Body of a two-wire earth terminal block; 1,000,000 a year, indoors, V-0. Datum: rail middle, 6 mm below the lips' top face; y = 0 is the wires' plane.

- Blocks stand at 5.2 mm pitch.
- Rail: edges x ±17.5 (±0.15), lips z 5 to 6. Snaps on; a screwdriver frees it.
- Copper bar: U, 41.2 x 4.3 x 0.8, underside z 16.1, ends up to 25.9. Two lugs, x ±11.8 to ±12.6, rise to z 19 and back the springs.
- Earth plate: 1 thick at y = 0, from below, x -24.3 to 19.5, z 0 to 14.6; neck x -0.1 to 6.9 up to the bar. Its eye passes through the bar to z 19.1 and is staked there from the open side, x 1.8 to 5. Stiff tabs, 0.6 proud of its front face, at x -6.3 and 7.7, z 7 to 8.4, snap in. Its left tail must open with the release.
- Springs: loops of 1.45 inner radius at x ±12.3, z 26.7, strip 4.2 wide.
- Release buttons: 3.9 x 3.0 at x ±13.5, stroke 1.8, barbs 3.8 across at z 28.4.
- Wires: x ±18.7, insulation 3.5, stripped 10.
- Jumper pins: x -7.5 and -2.5. Marker foot: 6 wide.
- Probe access to a spring.

Bar and springs need over 4.2 mm of a 5.2 mm pitch, so I give the body one 0.7 mm back wall and leave the other side open; the next block closes it, and an end cover closes the last one. PA6 V-0 is injection moulded across the width, which forms the pockets, the spring bosses and the undercut marker groove in the draw. A top slide makes the wire funnels, button channels and jumper shafts. A bottom slide makes the plate's slot, at least 1.2 mm wide.

The right hook is stiff. The left catch hangs on two slim legs, so it can swing out for the rail. Its outer lip takes the screwdriver and is hollow, so that it carries the plate's tail along. The recess is 35.4 mm wide for rails up to 35.3 mm. The plastic stands 0.1 mm above the lips, so the metal plate makes the contact.

A step in each channel stops the button after 1.8 mm. Two windows in the front cheek catch the plate's tabs. The 2.3 mm bosses hold the springs loosely.

CAD program (CadQuery, mm):

```python
"""Housing."""

import math
import cadquery as cq

HEIGHT, HALF_LENGTH = 35.3, 24.4
WIDTH, FRONT = 5.15, -2.25  # for a pitch of 5.2
BACK = FRONT + WIDTH
BACK_WALL = 0.7
DRAFT, CORNER, PANEL_R, PLAY = 0.5, 0.15, 0.25, 0.1
BENT_PLAY = 0.2  # between the moulding and cut or bent metal
RAIL_EDGE, RAIL_LIP = 17.5, 1
SEAT = 6
LIP_UNDER = SEAT - RAIL_LIP
RECESS, HOOK_TIP = RAIL_EDGE + 2 * PLAY, RAIL_EDGE - 1
BELLY, HOOK_TOP = SEAT + PLAY, LIP_UNDER - 2 * PLAY  # the plastic stands back, so that the rail bears on the earth foot
CATCH_TIP, CATCH_UNDERCUT = 1 - RECESS, 0.2
CATCH_ROOT, CATCH_FLOOR, CATCH_R = 10, 1.4, 0.5
LIP_X, LIP_END, LIP_TOP, LIP_R = -22.5, -24.3, 4, 0.8  # the catch's lip, which a screwdriver pulls outward
LIP_STEP = (-23.2, -21.7, 1, 2.7)  # the floor of its pocket rises toward the closed side
BAR_T = 0.8
BAR_Z = 16.1
BAR_TOP = BAR_Z + BAR_T
CONTACT_X = 19.8
LUG_X = 11.8
JUMPER_XS = (-7.5, -2.5)
JUMPER_R = 0.4
BOSS_X, BOSS_Z, BOSS_D, BOSS_HOLE = 12.1, 26.8, 2.3, 1
PUSHER_X, PUSHER_L, PUSHER_W = 13.5, 3.9, 3
PUSHER_TOP = HEIGHT - PLAY
HEAD_H = 1.7
STEM_X = 13.3
NOSE_X = 15.9
SCALLOP_R, SCALLOP = 4.6, 0.25
STROKE = 1.8
FOOT_T, FOOT_TOP, NECK_W = 1, 14.6, 7
EYE_X = 3.4
NECK_FROM, NECK_TO = EYE_X - NECK_W / 2, EYE_X + NECK_W / 2
CLAW_TAIL = 0.8
TAIL_X = LIP_END + CLAW_TAIL
SHOULDER_Z, SHAFT_TOP, MARKER_Z = 28, 29.3, 32.1
WAIST_R, GRIPS, GRIP_R, GRIP_H = 16, 6, 0.5, 0.15
END = [(23.1, HEIGHT, 0.4), (23.1, 34.4), (21.7, 34.1), (22.9, SHOULDER_Z - 0.2), (HALF_LENGTH, SHOULDER_Z + 0.2, 0.3), (HALF_LENGTH, 23, 2), (23.4, 18.5, WAIST_R)]
TOP = [(-9.5, HEIGHT, 0.3), (-9.1, 34.4, 0.5), (-9, SHAFT_TOP), (-1, SHAFT_TOP), (-0.8, 34.3, 1), (0.4, 35.5, 0.6), (2.1, 33.6), (2.1, 33), (1.7, 32.9),
       (1.7, MARKER_Z), (7.9, MARKER_Z), (7.9, 32.9), (7.5, 33), (7.5, 33.6), (9.2, HEIGHT, 0.5)]
HOOK = [(24.7, 11.5, 5), (24.7, 7.4, 0.5), (20.9, 0, 1.8), (18.1, 0, 1), (HOOK_TIP, 3.4, 3), (HOOK_TIP, HOOK_TOP), (RECESS, HOOK_TOP, 0.1), (RECESS, BELLY, 0.1)]
CATCH = [(-16.3, BELLY, 0.4), (-16.3, 7.6, 1), (-15.8, CATCH_ROOT, 0.45), (-16.8, CATCH_ROOT, CATCH_R), (-17.75, 7.5, 4), (-RECESS, HOOK_TOP - CATCH_UNDERCUT, 0.3),
         (CATCH_TIP, HOOK_TOP), (-17.1, 0, 2.2), (LIP_END, 0, 0.8), (LIP_END, LIP_TOP, LIP_R), (LIP_X, LIP_TOP, LIP_R), (LIP_X, 2.8), (-22.8, 2.4),
         (-22.7, CATCH_FLOOR, 0.3), (-21.1, CATCH_FLOOR, 0.4), (-20.9, 5.5, 9), (-19.8, 10.3, 4), (-20, 12.6, 0.8), (-24.5, 12.6, 0.7)]
CATCH_SLOT = [(-19.25, CATCH_ROOT, CATCH_R), (-17.95, CATCH_ROOT, CATCH_R), (-18.4, 7.4, 6), (-18.7, 4.2, 0.6), (-17.5, 3.7, 0.6), (-17.75, CATCH_FLOOR, 1),
              (-20.5, CATCH_FLOOR, 0.4), (-20.3, 5.5, 9)]
SLOT_FLOOR, SLOT_ROOF, CHAMBER_ROOF = BAR_Z - PLAY, BAR_TOP + BENT_PLAY, 28.5
SLOT_IN, SLOT_OUT = CONTACT_X - BENT_PLAY - PLAY, CONTACT_X + BAR_T + BENT_PLAY
BAR_SLOT = [(21, SLOT_FLOOR), (21, 16.4), (21.8, 16.4), (21.8, SLOT_FLOOR), (23, SLOT_FLOOR), (23, 16.9), (22.6, 17.5),
            (22.8, 18.1), (22.8, 20.7, 5), (23.7, 24.2, 3), (23.6, 26.8, 0.3), (22.5, 27.1), (21.7, 27.9, 0.3), (21.3, 27.1), (21.9, 26.2),
            (22.7, 26.1, 0.3), (22.7, 23.5, 0.4), (21.8, 23.1), (21.8, 18.4, 0.3), (21, 18.4, 0.3), (SLOT_OUT, 24.1), (21.9, 24.1),
            (21.9, 25.2), (SLOT_OUT, 25.2), (SLOT_OUT, 26.2), (SLOT_IN, 26.2), (SLOT_IN - PLAY, SLOT_ROOF, 0.5)]
CHAMBER = [(10.45, CHAMBER_ROOF, 1.7), (NOSE_X + PLAY, CHAMBER_ROOF), (NOSE_X + PLAY, 25.5), (16.9, 25.5), (16.9, 21.4, 1), (17.7, 19.7), (16.5, 19.7), (14.6, 22.8, 1),
           (12.7, 24.5, 0.5), (12.7, 26.4, 0), (11.1, 26.4, 0), (12.1, 23.7), (14, 22.3), (14.1, 21.7), (16.7, BAR_TOP, 0), (11, BAR_TOP, 0),
           (LUG_X - BENT_PLAY, 17.5, 0.5), (LUG_X - BENT_PLAY, 21.5), (11.8, 21.8), (10.9, 24.3), (10.45, 24.3)]
RIB_NECK, RIB_SETBACK = [(11.1, 25.5), (13.2, 25.5), (15.1, 23.2), (13.4, 22.2), (11.9, 23.3)], 0.6
JUMPER_GAP = [(-9, BAR_TOP, 0), (-9, 18.6), (0.5, 18.6), (0.5, BAR_TOP, 0)]
EYE_POCKET = [(1.5, BAR_TOP, 0), (1.5, 19.8), (0.4, 19.8), (0.4, 28.4), (3.3, 28.4, 1.3), (3.7, 29.7), (6, 29.7), (6, 19.8), (5.1, 19.8),
              (5.1, 17.8), (6.8, 17.8), (6.8, 29.7), (9.4, 29.7), (9.5, 24.4, 1), (10.7, 21, 1), (10.7, BAR_TOP, 0)]
LONG_POCKET = [(-23.2, 15.1, 0.4), (-9.8, 15.1, 0.3), (-9.5, 13.5, 0.5), (-23.4, 13.5, 0.4)]
HOOK_POCKET = [(14.9, 15.1), (22.8, 15.1, 0.5), (23.7, 11.1, 3), (23.7, 7.7, 1), (20.4, 1.4), (20.3, 11.9, 8)]
LOW_RIBS, LOW_RIB_H = [(6.4, 9.9, 24.1, 24.9), (0.9, 11.2, 18.8, 19.6)], 1.5
RIB_NOTCH, RIB_BOSS = (5.6, 7.2, 27.3, 29.5), (6.1, 24.8)
STUD_HOLES, HOLE_DEPTH = [(1.8, 30.1, 1.9), (-10.2, 18.1, 1)], 3  # x, z, d; they take the end cover's studs
WINDOW_XS, WINDOW_Z, WINDOW = (-6.3, 7.7), 8.05, (1.9, 2.3)
PANEL_DEPTH, MARK_D, MARK_DEPTH = 0.25, 1.2, 0.1
PANELS = [(-10.9, -9.8, 28.9, 34.1), (-5.4, -4.6, 20.6, 27.2), (-14.7, -7.9, 7.1, 9), (-4.7, 6.1, 7.1, 9), (9.3, 19, 7.1, 9)]
GROOVES = [[(-19, 11.7), (-8.5, 11.7, 1.2), (-7.6, 14.2, 0.3), (13.4, 14.2), (12.8, 14.9), (-8.2, 14.9, 0.5), (-9.1, 12.4, 0.7), (-19, 12.4)],
           [(-7.6, 11.7), (17, 11.7), (14, 13.5, 6), (-7, 13.5)],
           [(-19, 10.4), (-15.8, 10.4), (-15.5, 10), (18.4, 10), (17.9, 10.9), (-19, 10.9)]]
MARKS = [(-16, 34.2), (-11.7, 34.2), (0.3, 33.5), (9.9, 33.5), (16, 34.2), (-5, 28), (-5, 19.7), (-10.3, 20.3), (-0.5, 19.5),
         (-1.5, 11.7), (-0.3, 14.7), (14.2, 14.5), (-15.5, 7.1), (13.6, 7.1), (-8.3, 11.6), (19, 9.3)]
BACK_PANELS, BACK_PANEL_DEPTH = [(-15, -4.5, 7, 12.4), (-3.5, 7, 7, 14.6), (8, 16, 7, 13)], 1.1
BACK_CORES, BACK_CORE_DEPTH = [(8.9, 10.5, 30.6, 33.6), (-10.8, -9.7, 19.4, 23.2)], 3.8
FUNNEL_X, FUNNEL_Y, FUNNEL, FUNNEL_SILL = 18.7, 0.15, (5.2, 4.5), 29.1
FUNNEL_WINDOW = [(FUNNEL_X - 1.5, HEIGHT + 1), (FUNNEL_X + 1.5, HEIGHT + 1), (FUNNEL_X + 1.3, FUNNEL_SILL), (FUNNEL_X - 1.3, FUNNEL_SILL)]
FUNNEL_Z, FUNNEL_TAPER, CONE_DEPTH, CONE_ANGLE = 27.9, 2, 1.6, 45  # the insulation stops on the cone
WELL, WELL_Z = (3, 3.3), 18  # the stripped wire's room
WELL_X = CONTACT_X - PLAY - WELL[0] / 2  # its mouth shields the upright's cut edge
CHANNEL_STEP, GUIDE_X = PUSHER_TOP - HEAD_H - STROKE, STEM_X - 2 * PLAY
MOUTH_XS, MOUTH_Y, MOUTH, MOUTH_DEPTH = (-7.1, -2.9), 0.3, (3.5, 3.8), 2.5
DIVIDER_DROP = 0.7
SHAFT, SHAFT_Z = (2.6, 2.4), 24.5
TEST_X, TEST_HOLE, TEST_Z = -10.5, (2.8, 1.3), 27.4  # a meter's pointed probe reaches the back of the spring
TAIL_ROOF, LIP_WALL_Z = 3.6, 2.2
FOOT_SLOT = [(-25.5, -1, 0), (-25.4, TAIL_ROOF, 0), (TAIL_X + PLAY, TAIL_ROOF, 0), (TAIL_X + PLAY, LIP_WALL_Z, 0), (-22.2, LIP_WALL_Z, 0),
             (-22, 11, 0), (-19, 12.9, 1), (-9, 12.9, 0.5), (-7.5, 15.1, 1), (NECK_FROM - 0.3, 15.1), (NECK_FROM - BENT_PLAY, BAR_Z + 0.4, 0),
             (NECK_TO + BENT_PLAY, BAR_Z + 0.4, 0), (NECK_TO + 0.3, 15.1), (13.3, 15.1, 2), (19.5, 11.4, 7), (19.75, -1, 0)]


def left(corners):
    """The same corners at the other end."""
    return [(-x, *rest) for x, *rest in reversed(corners)]


def rectangle(x, y, length, width, radius=0):
    """The corners of a rectangle about a point."""
    return [(x + i * length / 2, y + j * width / 2, radius) for i, j in ((-1, -1), (1, -1), (1, 1), (-1, 1))]


def panels(sizes):
    return [rectangle((x0 + x1) / 2, (z0 + z1) / 2, x1 - x0, z1 - z0, PANEL_R) for x0, x1, z0, z1 in sizes]


def profile(plane, corners, inset=0):
    """A wire through the corners, set inward; those without a radius of their own take the common one."""
    points = [cq.Vector(*c[:2]) for c in corners]
    following = points[1:] + points[:1]
    area = sum(a.x * b.y - a.y * b.x for a, b in zip(points, following))
    for i, (point, after) in enumerate(zip(points, following)):
        radius = corners[i][2] if len(corners[i]) > 2 else CORNER
        back, on = (points[i - 1] - point).normalized(), (after - point).normalized()
        inward = (back + on).normalized()
        half = back.getAngle(on) / 2
        shift = inset if on.cross(back).z * area > 0 else -inset  # hollow corners move the other way
        point = point + inward * (shift / math.sin(half))
        if radius:
            radius -= shift
        start, end = (point + way * (radius / math.tan(half)) for way in (back, on))
        plane = plane.lineTo(start.x, start.y) if i else plane.moveTo(start.x, start.y)
        if radius:
            middle = point + inward * (radius / math.sin(half) - radius)
            plane = plane.threePointArc((middle.x, middle.y), (end.x, end.y))
    return plane.close()


def side(y):
    return cq.Workplane("XZ", origin=(0, y, 0))


def level(z):
    return cq.Workplane("XY", origin=(0, 0, z))


def slope(depth, angle=DRAFT):
    return depth * math.tan(math.radians(angle))


def straight(plane, outlines, amount):
    """The outlines extruded from the plane."""
    prisms = cq.Workplane()
    for corners in outlines:
        prisms = prisms.union(profile(plane, corners).extrude(amount))
    return prisms


def drafted(plane, outlines, amount, angle=DRAFT):
    """The outlines extruded from the plane, narrowing by the angle."""
    prisms = cq.Workplane()
    for corners in outlines:
        far = profile(plane, corners).workplane(offset=amount)
        prisms = prisms.union(profile(far, corners, slope(abs(amount), angle)).loft(ruled=True))
    return prisms


def pins(plane, spots, amount, angle=DRAFT):
    """Round pins (x, y, d) from the plane, narrowing by the angle."""
    frame = plane.plane
    return cq.Workplane(obj=cq.Compound.makeCompound([
        cq.Solid.makeCone(d / 2, d / 2 - slope(abs(amount), angle), abs(amount), frame.toWorldCoords((x, y)), frame.zDir * amount)
        for x, y, d in spots]))


def sunk_slot(x, y, sizes, steps, turn=0):
    """A slot sunk from the top in steps of a depth and an angle each."""
    core = cq.Workplane("XY", origin=(x, y, HEIGHT)).slot2D(*sizes, turn)
    for depth, angle in steps:
        sizes = [size - 2 * slope(depth, angle) for size in sizes]
        core = core.workplane(offset=-depth).slot2D(*sizes, turn)
    return core.loft(ruled=True)


def side_pockets():
    """Clamp chambers, bar slot, pockets and holes of the open side."""
    depth = BACK_WALL - WIDTH
    pockets = [CHAMBER, left(CHAMBER), BAR_SLOT + left(BAR_SLOT), JUMPER_GAP, EYE_POCKET, LONG_POCKET, HOOK_POCKET]
    bosses = [(BOSS_X, BOSS_Z, BOSS_D), (-BOSS_X, BOSS_Z, BOSS_D), (*RIB_BOSS, MARK_D)]
    holes = [*STUD_HOLES, (-BOSS_X, BOSS_Z, BOSS_HOLE), (BOSS_X, BOSS_Z, BOSS_HOLE)]
    return (
        drafted(side(FRONT), pockets, depth)
        .cut(pins(side(FRONT), bosses, depth, -DRAFT))
        .cut(drafted(side(BACK - BACK_WALL), panels(LOW_RIBS), LOW_RIB_H))
        .union(drafted(side(FRONT), [RIB_NECK, left(RIB_NECK), *panels([RIB_NOTCH])], -RIB_SETBACK))
        .union(pins(side(FRONT), holes, -HOLE_DEPTH))
    )


def pusher_channel():
    """Room for the pusher's head; the walls of funnel and test hole bulge into its ends."""
    play = PLAY + slope(HEIGHT - CHANNEL_STEP)
    depth = CHAMBER_ROOF - PLAY - HEIGHT
    reach = PUSHER_L / 2 + SCALLOP_R - SCALLOP
    bulges = [(PUSHER_X + x, 0, 2 * (SCALLOP_R - play)) for x in (-reach, reach)]
    step = rectangle(GUIDE_X - PUSHER_L / 2, 0, PUSHER_L, WIDTH)
    return (
        drafted(level(HEIGHT), [rectangle(PUSHER_X, 0, PUSHER_L + 2 * play, PUSHER_W + 2 * play)], depth)
        .cut(pins(level(HEIGHT), bulges, depth, -DRAFT))
        .cut(drafted(level(BOSS_Z), [step], CHANNEL_STEP - BOSS_Z))
    )


def jumper_shaft(mouth_x, hole_x):
    mouth = [(mouth_x, MOUTH_Y, z, MOUTH, SHAFT_TOP - z) for z in (SHAFT_TOP, SHAFT_TOP - MOUTH_DEPTH)]
    guide = [(hole_x, 0, z, SHAFT, SHAFT_TOP - z) for z in (SHAFT_Z, FOOT_TOP)]
    wires = []
    for x, y, z, sizes, depth in mouth + guide:
        length, width = (size - 2 * slope(depth) for size in sizes)
        wires.append(profile(level(z), rectangle(x, y, length, width, JUMPER_R)).val())
    return cq.Workplane(obj=cq.Solid.makeLoft(wires, True))


def top_openings():
    """Funnels with their wire wells, pusher channels, jumper shafts and the test hole."""
    divider = rectangle(sum(MOUTH_XS) / 2, MOUTH_Y, MOUTH[0], MOUTH[1] - JUMPER_R)
    cores = (
        pusher_channel()
        .union(sunk_slot(FUNNEL_X, FUNNEL_Y, FUNNEL, [(HEIGHT - FUNNEL_Z, FUNNEL_TAPER), (CONE_DEPTH, CONE_ANGLE)]))
        .union(drafted(level(HEIGHT), [rectangle(WELL_X, 0, *WELL, PANEL_R)], WELL_Z - HEIGHT))
    )
    cores = cores.union(cores.mirror("YZ"))
    for xs in zip(MOUTH_XS, JUMPER_XS):
        cores = cores.union(jumper_shaft(*xs))
    return (
        cores
        .union(drafted(level(SHAFT_TOP), [divider], -DIVIDER_DROP))
        .union(sunk_slot(TEST_X, 0, TEST_HOLE, [(HEIGHT - TEST_Z, DRAFT)], 90))
    )


def foot_slot():
    """The room between the housing's two cheeks."""
    top = FOOT_T / 2 + PLAY
    mouth = top + slope(BAR_TOP + 1)
    wedge = (
        cq.Workplane("YZ")
        .polyline([(-mouth, -1), (mouth, -1), (top, BAR_TOP), (-top, BAR_TOP)])
        .close()
        .extrude(2 * HALF_LENGTH, both=True)
    )
    return profile(side(0), FOOT_SLOT).extrude(FOOT_T, both=True).intersect(wedge)


def side_details():
    """Windows into the funnels and onto the earth foot, shallow panels and ejector marks."""
    windows = [FUNNEL_WINDOW, left(FUNNEL_WINDOW), *(rectangle(x, WINDOW_Z, *WINDOW, CORNER) for x in WINDOW_XS)]
    return (
        straight(side(FRONT), panels(PANELS) + GROOVES, -PANEL_DEPTH)
        .cut(side(FRONT).pushPoints(MARKS).circle(MARK_D / 2).extrude(-PANEL_DEPTH))
        .union(side(FRONT).pushPoints(MARKS).circle(MARK_D / 2).extrude(-MARK_DEPTH))
        .union(straight(side(FRONT), windows, FRONT))
    )


def back_pockets():
    """Coring that keeps the walls even."""
    return drafted(side(BACK), panels(BACK_PANELS), BACK_PANEL_DEPTH).union(drafted(side(BACK), panels(BACK_CORES), BACK_CORE_DEPTH))


def housing_body():
    """The outline with its grip ribs and slotted catch, drafted both ways from the parting."""
    outline = left(END) + TOP + END + HOOK + CATCH
    waists = profile(side(0), outline).edges("%CIRCLE").filter(lambda e: abs(e.radius() - WAIST_R) < 0.01)
    grips = []
    for waist in waists.vals():
        for p in waist.positions([i / (GRIPS - 1) for i in range(GRIPS)]):
            spot = p + (p - waist.arcCenter()) * ((GRIP_R - GRIP_H) / WAIST_R)
            grips.append((spot.x, spot.z, 2 * GRIP_R))

    def half(outlines, amount):
        return (
            drafted(side(0), outlines, amount)
            .union(pins(side(0), grips, amount))
            .cut(drafted(side(0), [CATCH_SLOT], amount, -DRAFT))
        )

    return half([outline], -FRONT).union(half([outline, *panels([LIP_STEP])], -BACK))


housing = housing_body()
for room in (side_pockets(), back_pockets(), top_openings(), foot_slot(), side_details()):
    housing = housing.cut(room)

result = housing
```
